Under a conveyor hangs a gearmotor that drives an upright shaft through a coupling. This part holds the gearmotor in line with the shaft.

- Datum: the reducer's mounting face, on the shaft's axis, heights upward.
- Reducer below: 40 mm pilot, four M5 threads on a 52 mm circle. Its body is 60 mm across, round for the first 60 mm down, then square like the motor under it, with the corners in line with the threads.
- Bearing housing above, its face at 89 mm: a 64 mm round pilot reaches 4 mm down from it, and four M6 threads, 14 mm deep, stand at (±34, ±34).
- The coupling, 56 mm in diameter, turns between 11.5 and 81.5 mm. Its clamp screws, at 21 and 72 mm, lie crosswise, 17 mm off the axis, and must be reached with a key from the side.
- Covers over any opening take M4 screws at 9 and 84 mm.
- Stay within 47 mm of the axis on all four sides.
- Carries 2.5 kg and a reaction of 30 N m.
- 60 a year.

Alignment is the task, since the coupling takes up only small errors. I mill the part from square 6061 bar and bore both pilots in one set-up, so they share an axis.

The block is 90 mm square and 89 mm high. A 62 mm bore leaves the coupling 3 mm all round, and 14 mm of wall on the two closed sides. The floor is 10 mm thick and ends 1.5 mm below the coupling. The reducer's screws sink into it from inside, on 5 mm of metal.

Windows 48 x 63 mm, centred at 46.5 mm, go right through front and back. They uncover both clamp screws and still leave 6.7 mm of metal beside the long screw holes.

Four M6 screws run the full height from counterbores in the underside into the housing. They can be reached beside the round reducer body, so support and gearmotor come off together.

CAD program (FreeCAD, mm):

```python
"""Motor support."""

from math import cos, radians, sin
import FreeCAD as App
import Part
from FreeCAD import Vector

THREAD_PITCH = {4: 0.7, 5: 0.8, 6: 1, 8: 1.25, 12: 1.75}
CLEARANCE = {4: 4.5, 5: 5.5, 6: 6.6, 8: 9}
COUNTERBORE = {4: 8, 5: 9.5, 6: 11}
LEAD_IN = 0.5
FLANGE_W = 90
SUPPORT_SCREW_SPAN = 68
COVER_D = 64
SUPPORT_H, SUPPORT_FLOOR, SUPPORT_BORE, SUPPORT_PILOT, SUPPORT_CORNER = 89, 10, 62, 4.5, 5
SUPPORT_WINDOW_W, SUPPORT_WINDOW_H, SUPPORT_WINDOW_R, SUPPORT_WINDOW_Z = 48, 63, 7, 46.5
SUPPORT_SCREW_SEAT, REDUCER_SCREW_SEAT = 10, 5
GUARD_SCREW_SPAN = 75
GUARD_THREAD = 8
REDUCER_PILOT = 40
REDUCER_PCD = 52
UP = Vector(0, 0, 1)
DOWN = Vector(0, 0, -1)
BOTH = (-1, 1)


def polar(radius, angle):
    return radius * cos(radians(angle)), radius * sin(radians(angle))


SUPPORT_HOLES = [(a * SUPPORT_SCREW_SPAN / 2, b * SUPPORT_SCREW_SPAN / 2) for a in BOTH for b in BOTH]
GUARD_HOLES = [(0, s * GUARD_SCREW_SPAN / 2) for s in BOTH]
SUPPORT_WINDOWS = [App.Placement(Vector(0, s * FLANGE_W / 2, SUPPORT_WINDOW_Z), App.Rotation(Vector(1, 0, 0), -90 * s))
                   for s in BOTH]
REDUCER_HOLES = [polar(REDUCER_PCD / 2, 45 + 90 * k) for k in range(4)]


def core_depth(d, depth):
    """How deep the tap drill goes under a thread of that depth."""
    return depth + 2.5 * THREAD_PITCH[d]


def tapped_hole(d, depth):
    """A blind tapped hole, from z = 0 downward."""
    thread = Part.makeCylinder(d / 2, depth, Vector(0, 0, 0), DOWN)
    core = Part.makeCylinder((d - THREAD_PITCH[d]) / 2, core_depth(d, depth), Vector(0, 0, 0), DOWN)
    return thread.fuse(core)


def counterbored_hole(d, seat_depth, depth, point, direction):
    """A clearance hole with a seat for the screw head, from point along direction."""
    clearance = Part.makeCylinder(CLEARANCE[d] / 2, depth, point, direction)
    head = Part.makeCylinder(COUNTERBORE[d] / 2, seat_depth, point, direction)
    return clearance.fuse(head)


def section(*points):
    """An outline of (radius, z) points to revolve about Z."""
    corners = [Vector(r, 0, z) for r, z in points]
    return Part.Face(Part.makePolygon(corners + corners[:1]))


seat, pilot, hole = REDUCER_PILOT / 2, COVER_D / 2, tapped_hole(4, GUARD_THREAD)

part = Part.makeBox(FLANGE_W, FLANGE_W, SUPPORT_H, Vector(-FLANGE_W / 2, -FLANGE_W / 2, 0))
part = part.makeChamfer(SUPPORT_CORNER, [e for e in part.Edges if e.BoundBox.ZLength > SUPPORT_H / 2])

bore = section((0, 0), (seat + LEAD_IN, 0), (seat, LEAD_IN), (seat, SUPPORT_FLOOR), (SUPPORT_BORE / 2, SUPPORT_FLOOR),
               (SUPPORT_BORE / 2, SUPPORT_H - SUPPORT_PILOT), (pilot, SUPPORT_H - SUPPORT_PILOT), (pilot, SUPPORT_H - LEAD_IN),
               (pilot + LEAD_IN, SUPPORT_H), (0, SUPPORT_H)).revolve(Vector(0, 0, 0), UP, 360)
part = part.cut(bore)

# windows for the coupling's clamp screws
window = Part.makeBox(SUPPORT_WINDOW_W, 2 * FLANGE_W, SUPPORT_WINDOW_H,
                      Vector(-SUPPORT_WINDOW_W / 2, -FLANGE_W, SUPPORT_WINDOW_Z - SUPPORT_WINDOW_H / 2))
window = window.makeFillet(SUPPORT_WINDOW_R, [e for e in window.Edges if e.BoundBox.YLength > FLANGE_W])
part = part.cut(window)

holes = [counterbored_hole(6, SUPPORT_SCREW_SEAT, SUPPORT_H, Vector(x, y, 0), UP) for x, y in SUPPORT_HOLES]
holes += [counterbored_hole(5, SUPPORT_FLOOR - REDUCER_SCREW_SEAT, SUPPORT_FLOOR, Vector(x, y, SUPPORT_FLOOR), DOWN)
          for x, y in REDUCER_HOLES]
holes += [hole.transformed((side * App.Placement(Vector(x, y, 0), App.Rotation())).toMatrix())
          for side in SUPPORT_WINDOWS for x, y in GUARD_HOLES]
part = part.cut(holes)

result = part
Part.show(result)
```
